A robot's hand tilts about a wrist axis and carries its own tilting motor. This frame holds axis, motor and tool. Datum: the wrist axis (Y), Z up.

- Shaft of 10 mm in two 6900 bearings, 10 × 22 × 6 mm. The wrist's cross between them is 30.6 mm wide.
- Servo below, parallel to the axis: case 48 mm across and 46 mm long, nose 36 mm, four M2.5 on 42 mm, output 6.5 mm beyond its mounting face.
- Toothed belt, 5 mm pitch, 45 teeth, on 20 teeth at the servo and 28 at the shaft: 52.1 mm between centres, and it must be tensioned.
- Tool flange ISO 9409-1-31.5-4-M5, face at Z −88.
- Belt guard: two M3 screws on the belt side, at Z −28 and −75.5.
- 3 kg held 210 mm below the axis; 14 N m peak.
- 600 a year, for either hand.

The shaft wants a bearing on each side of the cross, so the frame is a fork: two cheeks 7 mm thick and 31 mm apart, joined at the bottom by the tool flange. Milling it from one piece of 7075-T6 keeps the bearing seats in line.

Each bearing sits 6 mm deep against a 1 mm lip. The servo is longer than the gap, so it passes through a 50.5 mm hole in one cheek and is screwed to the other. There its nose and screws lie in slots that allow 0.8 mm each way. Two M3 set screws, 25 degrees to each side, push it away from the shaft to tension the belt. Their holes start on milled flats, so the drill doesn't wander.

At the flange, a 4.5 mm base and the standard's boss, 6 mm high, together give the M5 threads 10.5 mm, about two diameters.

The part in FreeCAD (millimetres):

```python
"""Hand frame. Ends in the robot's side of the tool flange: boss, recess, four threads and the pin hole."""

import math
import FreeCAD as App
import Part
from FreeCAD import Vector

PRESS = 0.02
LEAD = 0.5
BOND = 0.02  # play of a seat that takes retaining compound
CLEAR = {2: 2.4, 2.5: 2.9, 3: 3.4, 4: 4.5, 5: 5.5, 6: 6.6, 8: 9}
BALL_BEARINGS = {"6900": (10, 13.8, 22, 6)}  # bore, inner ring, outside, width

SERVO_D = 48
SERVO_NOSE = 36  # pilot of the case
SERVO_PLATE = 3  # thickness of what it is screwed to
SERVO_MOUNT = (42, 4, 2.5)  # bolt circle, count, thread
CHEEK_IN = 15.5
CHEEK_OUT = 22.5
BELT_CENTRES, BELT_SET = 52.1, 0.8  # and how far they can be set each way
JACK_ANGLE, JACK_FACE = 25, 30  # of the set screws that tension a belt; from the servo's axis to the flats that their holes start on
FLANGE_Z, FLANGE = -88, (31.5, 4, 5)  # ISO 9409-1-31.5-4-M5
FLANGE_BOSS, FLANGE_PILOT, FLANGE_PIN, FLANGE_HEIGHT = 40, 20, 5, 6  # h8, H7 and H7 in that standard
X, Y, Z = Vector(1, 0, 0), Vector(0, 1, 0), Vector(0, 0, 1)


def polar(radius, angle, at=(0, 0)):
    return at[0] + radius * math.cos(math.radians(angle)), at[1] + radius * math.sin(math.radians(angle))


def circle_of(pattern, at=(0, 0), turn=0):
    """The spots of a bolt circle; the direction turn falls midway between two."""
    return [polar(pattern[0] / 2, turn + 360 * (k + 0.5) / pattern[1], at) for k in range(pattern[1])]


def closed(runs):
    """The face within points and three-point arcs, joined by straight lines."""
    edges = []
    for run, following in zip(runs, runs[1:] + runs[:1]):
        if len(run) == 3:
            edges.append(Part.Arc(*run).toShape())
        if (run[-1] - following[0]).Length > 1e-6:
            edges.append(Part.LineSegment(run[-1], following[0]).toShape())
    return Part.Face(Part.Wire(edges))


def wrap(*circles):
    """The outline of a band laid anticlockwise round circles (x, z, r); a negative radius is a hollow, 0 a corner."""
    ways = [math.degrees(math.atan2(b[1] - a[1], b[0] - a[0]) - math.acos((a[2] - b[2]) / math.dist(a[:2], b[:2])))
            for a, b in zip(circles, circles[1:] + circles[:1])]
    runs = []
    for k, (u, v, r) in enumerate(circles):
        sweep = (ways[k] - ways[k - 1]) % (360 if r > 0 else -360)
        spots = [polar(r, ways[k - 1] + sweep * f, (u, v)) for f in ((0, 0.5, 1) if r else (0,))]
        runs.append([Vector(x, 0, z) for x, z in spots])
    return closed(runs)


def pad(face, start, end):
    """Extrudes a face in the XZ plane along Y from start to end."""
    return face.translated(Y * start).extrude(Y * (end - start))


def seat(d, depth, at, way, lead=LEAD):
    """A bore with a lead-in chamfer at its mouth."""
    mouth = Part.makeCone(d / 2 + lead, d / 2, lead, at, way)
    return mouth.fuse(Part.makeCylinder(d / 2, depth - lead, at + way * lead, way))


GUARD_SCREWS = (-28, -75.5)
JACK_LEVEL = (CHEEK_IN + CHEEK_OUT) / 2

base = FLANGE_Z + FLANGE_HEIGHT
top = base + 4.5
motor = (0, -BELT_CENTRES)
screws = circle_of(SERVO_MOUNT, motor)
_, _, outside, width = BALL_BEARINGS["6900"]

plate = Part.makeBox(42, 2 * CHEEK_OUT, top - base, Vector(-21, -CHEEK_OUT, base))
boss = Part.makeCylinder((FLANGE_BOSS - PRESS) / 2, FLANGE_HEIGHT, Vector(0, 0, FLANGE_Z))
cheek = wrap((-21, top, 0), (21, top, 0), (0, -BELT_CENTRES, 28), (20, -17, -9), (0, 0, 14), (-20, -17, -9), (0, -BELT_CENTRES, 28))
cheeks = [pad(cheek, way * CHEEK_IN, way * CHEEK_OUT) for way in (1, -1)]
frame = plate.multiFuse([boss] + cheeks).removeSplitter()

# Two cheeks, with a bearing in each
cuts = [seat(outside + BOND, width, Y * (way * CHEEK_OUT), Y * -way, 0.3) for way in (1, -1)]
cuts.append(Part.makeCylinder((outside - 4) / 2, 2 * CHEEK_OUT, Vector(0, -CHEEK_OUT, 0), Y))

# The servo between them slides in slots, pushed by two set screws, to tension its belt
cuts.append(Part.makeCylinder((SERVO_D + 2.5) / 2, CHEEK_OUT, Vector(0, -CHEEK_OUT, -BELT_CENTRES), Y))
holes = [(*motor, SERVO_NOSE + 0.1)] + [(*at, CLEAR[2.5]) for at in screws]
for x, z, d in holes:
    cuts.append(pad(wrap((x, z - BELT_SET, d / 2), (x, z + BELT_SET, d / 2)), CHEEK_OUT, 0))
for at in screws:
    cuts.append(pad(wrap((*motor, 3.4), (*at, 3.4)), CHEEK_OUT, CHEEK_IN + SERVO_PLATE))
for angle in (90 + JACK_ANGLE, 90 - JACK_ANGLE):
    r = 3.1
    u0, u1, v = JACK_FACE + r, JACK_FACE + 12 - r, 5 - r
    flat = pad(wrap((u0, -v, r), (u1, -v, r), (u1, v, r), (u0, v, r)), CHEEK_OUT, CHEEK_IN)
    flat.rotate(Vector(0, 0, 0), Vector(0, -1, 0), angle)
    flat.translate(Vector(0, 0, -BELT_CENTRES))
    cuts.append(flat)
    x, z = polar(1, angle)
    cuts.append(Part.makeCylinder(1.5, 40, Vector(0, JACK_LEVEL, -BELT_CENTRES), Vector(x, 0, z)))

# Tool flange
cuts.append(seat(FLANGE_PILOT, top - FLANGE_Z, Vector(0, 0, FLANGE_Z), Z))
for x, y in circle_of(FLANGE):
    cuts.append(Part.makeCylinder(FLANGE[2] / 2, top - FLANGE_Z, Vector(x, y, FLANGE_Z)))
cuts.append(Part.makeCylinder((FLANGE_PIN + PRESS) / 2, top - FLANGE_Z, Vector(FLANGE[0] / 2, 0, FLANGE_Z)))

for z in GUARD_SCREWS:
    cuts.append(Part.makeCylinder(1.5, CHEEK_OUT - CHEEK_IN + 8, Vector(0, CHEEK_IN - 8, z), Y))

for tool in cuts:
    frame = frame.cut(tool)

result = frame.removeSplitter()
Part.show(result)
```
